On each side of an aluminium drive head, this part holds a shaft bearing and centres a motor bracket. Depths count from the head's side face. The head has a 32 mm H7 bore with a recess, 36.1 mm across and 2.8 mm deep, at its mouth. The bearing is 28 mm across and 8 mm wide. On one side its outer face must lie at 2.5 mm; on the other a spring washer, 1.4 mm high when fitted, pushes it further in. A pulley flange turns 13 mm down. The bracket lies flat on the head, with a 22 mm spigot, 2 mm long, and M4 screws on a 45 mm circle. The bearing carries 550 N sideways. The same part should serve both sides; 1,200 a year.

Bearing seat, pilot and spigot must share one axis, so all three are turned in one chucking, in 6061-T6. The spigot is 31.98 mm in the 32 mm bore and carries the 550 N straight into the head, so the screws carry none of it.

The 22 mm pilot is 2.5 mm deep, and its back is the bearing's shoulder. Behind it the 28.01 mm seat runs to 12 mm, which holds washer and bearing, 9.4 mm in all, and stays 1 mm off the turning flange. The wall round the bearing is 2 mm.

The flange is 35.9 mm across and 2.8 mm thick, flush with the head. It has no room for whole screw holes, so three M3 screws stand on a 38 mm circle in the head and clamp the rim with their flat heads. Seats milled 1.35 mm deep in the rim sink the 1.3 mm heads below the bracket's face. Where they run on into the drive head they are 1.45 mm deep, so that the screws press on the cap alone. Small notches round the shanks stop the cap turning.

The part in OpenSCAD (millimetres):

```openscad
// Bearing cap. Its outer face lies on z = 0. The keeper screws sit on its rim, and their shanks clock it.

$fn = 96;
eps = 0.01;

CLEAR_3 = 3.4;
EDGE = 0.5;  // chamfer on outer edges and lead-ins
HEAD_BORE = 32;
// the flange, flush with the head
BEARING_CAP_D = 35.9;
BEARING_CAP_T = 2.8;
BEARING_CAP_EDGE = 0.3;
SPIGOT_D = HEAD_BORE - 0.02;  // g6
SPIGOT_END = 12;
PILOT_D = 22;  // H7: it centres the motor bracket, and its back is the bearing's shoulder
PILOT_DEPTH = 2.5;
HEAD_BEARING = [12, 28, 8, 17.1];  // 6001
HEAD_SEAT_D = HEAD_BEARING[1] + 0.01;
KEEPER_PCD = 38;
KEEPER_SEAT_D = 7.2;
KEEPER_SUNK = 1.35;

module circle_of(pcd, count, start = 0) {
    for (k = [0 : count - 1])
        rotate([0, 0, start + 360 * k / count])
            translate([pcd / 2, 0, 0])
                children();
}

module hole(d, depth) {
    translate([0, 0, -depth])
        cylinder(d = d, h = depth + eps);
}

module body() {
    rotate_extrude()
        polygon([
            // flange
            [BEARING_CAP_D / 2 - BEARING_CAP_EDGE, 0],
            [BEARING_CAP_D / 2, -BEARING_CAP_EDGE],
            [BEARING_CAP_D / 2, -BEARING_CAP_T],
            // spigot
            [SPIGOT_D / 2, -BEARING_CAP_T],
            [SPIGOT_D / 2, -SPIGOT_END + EDGE],
            [SPIGOT_D / 2 - EDGE, -SPIGOT_END],
            // bearing seat
            [HEAD_SEAT_D / 2 + EDGE, -SPIGOT_END],
            [HEAD_SEAT_D / 2, -SPIGOT_END + EDGE],
            [HEAD_SEAT_D / 2, -PILOT_DEPTH],
            // pilot
            [PILOT_D / 2, -PILOT_DEPTH],
            [PILOT_D / 2, -EDGE],
            [PILOT_D / 2 + EDGE, 0]
        ]);
}

difference() {
    body();
    circle_of(KEEPER_PCD, 3) {
        hole(KEEPER_SEAT_D, KEEPER_SUNK);
        hole(CLEAR_3, BEARING_CAP_T + eps);
    }
}
```
